- The visible front edge of a pull-out paper rest, which lives in a 19 mm slot between a desk's top drawer rail and its desktop. The user draws the rest out by this piece.
- Datum: front face of the desk's posts, at the bottom of the slot.
- Width between neighbours: 294 mm. The mouldings on either side project 18 mm, and the edge should line up with them. The desktop above projects 22 mm.
- Behind it: a plywood board 18 mm thick and 292 wide. Its lower half runs forward to 26 mm behind the datum, its upper half only to 46 mm.
- Worst load: 150 N down on the front edge with the rest fully out.
- No handle may stand out in front.
- Needed: 120 a year.

Plywood would show its layers at the front, so the edge is solid mahogany, 292 mm wide and 18 thick. That leaves 1 mm at each side and 1 mm under the desktop.

The joint is a half lap, 20 mm long. This piece keeps its upper 9 mm, which lies on the board's lower half, so the glue has 292 x 20 mm of flat face. With 150 N at the nose, the root of the lap is 44 mm away: 150 x 44/3,942 = 1.7 MPa, low even across the grain.

The nose projects 18 mm, level with its neighbours, and has a 4 mm round and a small cove. As no handle may show, I rout a half-round finger groove under the nose, 10 mm wide, 5 deep and 130 long overall. The fingertips pull against its front wall.

The model, in CadQuery:

```python
"""Slide front."""

import math

import cadquery as cq

POST_D = 46
LOWER_EDGE = (18, 4, 1, 3, 2)
QUIRK = 1
LOWER_X, CENTRE_X, SLIDE_GAP = 630, 336, 1
SLIDE_T = 18
LAP = 20
GRIP_D, GRIP_L = 10, 120  # finger groove under the nose of a slide

SLIDE_HALF = (LOWER_X - CENTRE_X) / 2 - SLIDE_GAP

nose, r, land, cove, small = LOWER_EDGE
x, z = nose - r - land, SLIDE_T - QUIRK - cove

# The board with its thumb moulding along the front
board = (
    cq.Workplane("YZ")
    .moveTo(POST_D, 0)
    .lineTo(POST_D, SLIDE_T)
    .lineTo(cove - x, SLIDE_T)
    .lineTo(cove - x, z + cove)
    .tangentArcPoint((-x, z), relative=False)
    .lineTo(r - nose, z)
    .tangentArcPoint((-nose, z - r), relative=False)
    .lineTo(-nose, small)
    .tangentArcPoint((small - nose, 0), relative=False)
    .close()
    .extrude(SLIDE_HALF, both=True)
)

# Lap under the back edge
lap = cq.Workplane("XY", origin=(0, POST_D - LAP / 2, 0)).box(
    2 * SLIDE_HALF, LAP, SLIDE_T / 2, centered=(True, True, False)
)

# Finger groove with round ends
grip_r = GRIP_D / 2
end = GRIP_L / 2
diag = grip_r * math.sqrt(0.5)
flute = (
    cq.Workplane("XY", origin=(0, 1 - nose / 2, 0))
    .moveTo(-end - grip_r, 0)
    .threePointArc((-end - diag, diag), (-end, grip_r))
    .lineTo(end, grip_r)
    .threePointArc((end + diag, diag), (end + grip_r, 0))
    .close()
    .revolve(360, (0, 0, 0), (1, 0, 0))
)

result = board.cut(lap).cut(flute)
```
